At the front of a robot's forearm tube, a sheet-metal wrist fork has to be fixed so that it can neither tilt nor turn. Design the piece between them, measuring from the tube's front end.

The tube is 20 mm outside and bored 17.4 mm, 14 mm deep. Two opposite 3.2 mm holes sit 7 mm in from the end, for M3 × 6 screws. They stand 15° round from the fork's pitch axis.

The fork's web is flat, 2 mm thick, and lies 7 mm ahead of the tube. It has a 3.2 mm hole on the axis for one M3 × 12 screw, put in from the front. You may cut other openings in it, but apart from the screw's head nothing may stand out beyond the web.

If the wrist is blocked, the full 1.47 N m of the roll servo goes through the joint. One per arm, 1,000 arms a year.

One central screw clamps the fork but would hold it against turning only by friction. Two dogs on the front face therefore key into the web. They are 2.5 mm wide and reach from 2 to 3.5 mm radius. At stall each takes 1.47 / 0.0055 = 267 N, about 70 MPa in shear, which 6061-T6 bears. They stand 1.6 mm high, so they end inside the 2 mm web.

The part is turned from bar and the dogs are milled. A 17.38 mm body, 13 mm long, slides into the tube up to a 1 mm collar. A nose 7 mm across and 6 mm long carries the fork ahead of it.

The M3 thread runs in from the front. A 6 mm hole, drilled 10 mm deep from behind, spares tapping the whole length and still leaves the screw most of its 10 mm.

The dogs lie square to the pitch axis, and the radial threads are drilled 15° off that axis to match the tube.

CAD program (FreeCAD, mm):

```python
"""Front tube plug."""

import math
import FreeCAD as App
import Part
from FreeCAD import Vector

M3 = 3
TUBE_D = 20
TUBE_SCREW = 8
TUBE_CLOCK = 15
TUBE_BORE = 17.4
PLUG_D, PLUG_L, PLUG_COLLAR, PLUG_CHAMFER = TUBE_BORE - 0.02, 14, 1, 0.5
FRONT_NOSE_D, FRONT_NOSE, FRONT_BORE, FRONT_BORE_L = 7, 6, 6, 10
DOG_W, DOG_H, DOG_GAP = 2.5, 1.6, 4  # two dogs on the front plug's nose clock the fork
DRILL_POINT = 118


def drilled(d, depth):
    """A blind hole with the drill's point, from z = 0 down."""
    point = d / 2 / math.tan(math.radians(DRILL_POINT / 2))
    hole = Part.makeCylinder(d / 2, depth, Vector(0, 0, -depth))
    tip = Part.makeCone(0, d / 2, point, Vector(0, 0, -depth - point))
    return hole.fuse(tip)


def plug(nose_d, nose):
    """A tube plug: its collar's outer face is z = 0, its nose points down."""
    r = PLUG_D / 2
    shoulder = PLUG_L - PLUG_CHAMFER
    return Part.makeCylinder(nose_d / 2, nose, Vector(0, 0, -nose)).multiFuse([
        Part.makeCylinder(TUBE_D / 2, PLUG_COLLAR),
        Part.makeCylinder(r, shoulder - PLUG_COLLAR, Vector(0, 0, PLUG_COLLAR)),
        Part.makeCone(r, r - PLUG_CHAMFER, PLUG_CHAMFER, Vector(0, 0, shoulder)),
    ]).removeSplitter()


# The nose is made long enough for the dogs, then cut back around them
bottom = -FRONT_NOSE - DOG_H
p = plug(FRONT_NOSE_D, FRONT_NOSE + DOG_H)
dogs = Part.makeBox(2 * FRONT_NOSE_D, DOG_W, DOG_H, Vector(-FRONT_NOSE_D, -DOG_W / 2, bottom))
dogs = dogs.cut(Part.makeCylinder(DOG_GAP / 2, DOG_H, Vector(0, 0, bottom)))
waste = Part.makeCylinder(FRONT_NOSE_D / 2 + 1, DOG_H, Vector(0, 0, bottom)).cut(dogs)
p = p.cut(waste)

p = p.cut(Part.makeCylinder(M3 / 2, PLUG_L - bottom, Vector(0, 0, bottom)))
p = p.cut(drilled(FRONT_BORE, FRONT_BORE_L).translated(Vector(0, 0, PLUG_L)))
screw = Part.makeCylinder(M3 / 2, TUBE_D, Vector(0, TUBE_D / 2, TUBE_SCREW), Vector(0, -1, 0))
p = p.cut(screw.rotated(Vector(0, 0, 0), Vector(0, 0, 1), TUBE_CLOCK))

result = p
Part.show(result)
```
